In a walking exoskeleton, this part hangs the right leg from the pelvis and lets its sideways angle be set by hand. Datum: the pivot axis, with z = 0 on the leg housing's mounting face and z pointing backward; x points to the wearer's right, y up.

- Leg housing: flat face at z = 0, with M6 threads at x = 9 and 25, y = −27 and 22.
- Pelvis side: two flanged bronze bushes of 30.02 bore, with outer flange faces at z = 12 and z = 38. The part must turn in them without rattling.
- A 42 mm retaining cap closes the far end, with three M4 screws on a 21 mm circle.
- A sprung 4 mm pin, 87 mm from the axis at 127° from +x, must hold the leg at 0, ±3.5 and ±7°.
- A fixed 5 mm pin, at 63 mm on the same line, must limit the swing to ±7°.
- Bending moment on the pivot: 130 N m, mostly hip drive torque.
- Indoors; 100 a year.

The 130 N m has to pass from a flat plate into a round pivot, so I make both in one piece and have no joint there to work loose. It is milled from 7075 and hard anodised, because the journal turns in bronze.

The journal is 29.96 mm in diameter with a 12 mm bore. Its section modulus is about 2,570 mm³, so the moment gives 50 MPa. The bore saves weight and still leaves room for the cap's M4 threads.

The 50 MPa hold for the plain section only. In a plain corner between journal and plate, with the 0.2 mm radius that a cutter leaves there, the stress would peak at about 200 MPa and reverse as the leg swings; bare 7075 endures some 160 MPa, and hard anodised less. So the journal is rooted in a ring groove with 1 mm radii at its floor. They raise the stress about 2.6 times, to 130 MPa, which the bare metal endures.

The groove is 2.1 mm wide, so that the bush flange still seats on the plate around it, and it is masked from the anodising. Its 2 mm of depth let the hard coat end 1 mm above the radius, away from the peak, while the bushes run on coated journal only.

The plate is 11.9 mm thick and the journal ends at z = 38.1. Plate and cap thus stand 26.2 mm apart over 26 mm of bushes, which leaves 0.2 mm of end play when the cap is tight.

Four M6 heads sink 6.3 mm into the plate, clear of the bush flange. An arm reaches out to the pins. It has five 4.1 mm holes at 3.5° and a curved slot 5.4 mm wide, whose ends are the stops.

The model, in FreeCAD:

```python
"""Right hip sector.

X and Y start at the pivot axis. The leg housing's mounting face, z = 0 in the brief, lies at z = 143 here.
"""

import math

import FreeCAD as App
import Part
from FreeCAD import Vector

LEG_X = 205
ABDUCTION, ABDUCTION_STEP = 7, 3.5
PITCH = {2.5: 0.45, 3: 0.5, 4: 0.7, 5: 0.8, 6: 1, 8: 1.25, 10: 1.5}
CLEAR = {2.5: 2.9, 3: 3.4, 4: 4.5, 5: 5.5, 6: 6.6}
CAP_HEAD = {2.5: 4.5, 3: 5.5, 4: 7, 5: 8.5, 6: 10}
DOG_D = 4


def polar(r, angle, about=(0, 0)):
    return about[0] + r * math.cos(math.radians(angle)), about[1] + r * math.sin(math.radians(angle))


def turned(p, angle):
    return (*polar(p[0], angle, polar(p[1], angle + 90)), *p[2:])


PIVOT = (188, 57)
PIVOT_D = 30
LATCH_R = 87
LATCH_ANGLE = 127
STOP_R = 63
LUG_Z = 143
SECTOR_T = 11.9
BEAM_Z = (160, 174)
GIB_T = 6
SECTOR_BOLTS = [(LEG_X - PIVOT[0] + x, y) for x in (-8, 8) for y in (-27, 22)]


def outline(*corners):
    """A face through corners (x, y), or (x, y, radius) where they are rounded."""
    points, turns = [Vector(c[0], c[1], 0) for c in corners], []
    for k, (p, corner) in enumerate(zip(points, corners)):
        if len(corner) < 3 or not corner[2]:
            turns.append((p, None, p))
            continue
        back, on = (points[k - 1] - p).normalize(), (points[(k + 1) % len(points)] - p).normalize()
        half = math.acos(back.dot(on)) / 2
        reach = corner[2] / math.tan(half)
        middle = p + (back + on).normalize() * (corner[2] / math.sin(half) - corner[2])
        turns.append((p + back * reach, middle, p + on * reach))
    edges = []
    for (a, middle, b), (after, _, _) in zip(turns, turns[1:] + turns[:1]):
        if middle is not None:
            edges.append(Part.Arc(a, middle, b).toShape())
        if (after - b).Length > 1e-5:
            edges.append(Part.LineSegment(b, after).toShape())
    return Part.Face(Part.Wire(edges))


def spun(profile):
    """The solid that a profile of (radius, z) sweeps about Z."""
    face = outline(*profile)
    face.rotate(Vector(0, 0, 0), Vector(1, 0, 0), 90)
    return face.revolve(Vector(0, 0, 0), Vector(0, 0, 1), 360)


def holes(z, spots, shape):
    """Tools for holes down from a height, each a list of (diameter, depth)."""
    tool = spun([(0, 0), *[(d / 2, -depth) for d, depth in shape], *([(0, -shape[-1][1])] if shape[-1][0] else [])])
    return [tool.translated(Vector(x, y, z)) for x, y in spots]


def plain(d, depth):
    return [(d, 0), (d, depth)]


def tapped(d, depth):
    core, drilled = round(d - PITCH[d], 2), depth + 2 * PITCH[d]
    return [(d, 0), (d, depth), (core, depth), (core, drilled), (0, drilled + core / 2 * math.tan(math.radians(20)))]


def counterbored(d, sunk, depth):
    return [(CAP_HEAD[d] + 0.7, 0), (CAP_HEAD[d] + 0.7, sunk), (CLEAR[d], sunk), (CLEAR[d], depth)]


def settings(middle, travel, step):
    return [middle - travel / 2 + step * k for k in range(round(travel / step) + 1)]


def arm(*corner):
    return turned(corner, LATCH_ANGLE)


def arc_slot(r, start, end, width):
    """A face along an arc about the origin, with round ends."""
    inner, outer, middle = r - width / 2, r + width / 2, (start + end) / 2
    arcs = [
        (polar(outer, start), polar(outer, middle), polar(outer, end)),
        (polar(outer, end), turned((r, width / 2), end), polar(inner, end)),
        (polar(inner, end), polar(inner, middle), polar(inner, start)),
        (polar(inner, start), turned((r, -width / 2), start), polar(outer, start)),
    ]
    return Part.Face(Part.Wire([Part.Arc(*[Vector(x, y, 0) for x, y in arc]).toShape() for arc in arcs]))


PIVOT_END = BEAM_Z[1] + GIB_T + 1
PIVOT_JOURNAL = [(0, LUG_Z), (PIVOT_D / 2 - 0.02, LUG_Z), (PIVOT_D / 2 - 0.02, PIVOT_END - 0.2), (PIVOT_D / 2 - 0.32, PIVOT_END + 0.1), (0, PIVOT_END + 0.1)]
ROOT_GROOVE = [(PIVOT_D / 2 - 0.02 + x, LUG_Z + SECTOR_T - depth, r) for x, depth, r in ((0, 0, 0), (0, 2, 1), (2.1, 2, 1), (2.1, 0, 0))]  # masked from the anodising
CAP_SCREWS = [polar(10.5, a) for a in (60, 180, 300)]

back = LUG_Z + SECTOR_T
plate = outline((-22, -35, 12), (33, -35, 5), (33, 30, 5), (0, 30, 10), arm(LATCH_R + 7, -17, 5), arm(LATCH_R + 7, 17, 5), (-22, 0, 20))
plate.translate(Vector(0, 0, LUG_Z))
sector = plate.extrude(Vector(0, 0, SECTOR_T))
sector = sector.fuse(spun(PIVOT_JOURNAL)).removeSplitter()  # in one piece with the plate: 130 N m bend it with 50 MPa
sector = sector.cut(spun(ROOT_GROOVE))  # its radius keeps the peak at the journal's root to 130 MPa

tools = holes(PIVOT_END + 0.1, [(0, 0)], plain(12, 40))
tools += holes(PIVOT_END + 0.1, CAP_SCREWS, tapped(4, 9))
tools += holes(back, SECTOR_BOLTS, counterbored(6, 6.3, 12))
tools += holes(back, [polar(LATCH_R, a) for a in settings(LATCH_ANGLE, 2 * ABDUCTION, ABDUCTION_STEP)], plain(DOG_D + 0.1, 12))
slot = arc_slot(STOP_R, LATCH_ANGLE - ABDUCTION + 0.15, LATCH_ANGLE + ABDUCTION - 0.15, 5.4)
slot.translate(Vector(0, 0, LUG_Z))
tools.append(slot.extrude(Vector(0, 0, 12)))

result = sector.cut(tools).removeSplitter()
Part.show(result)
```
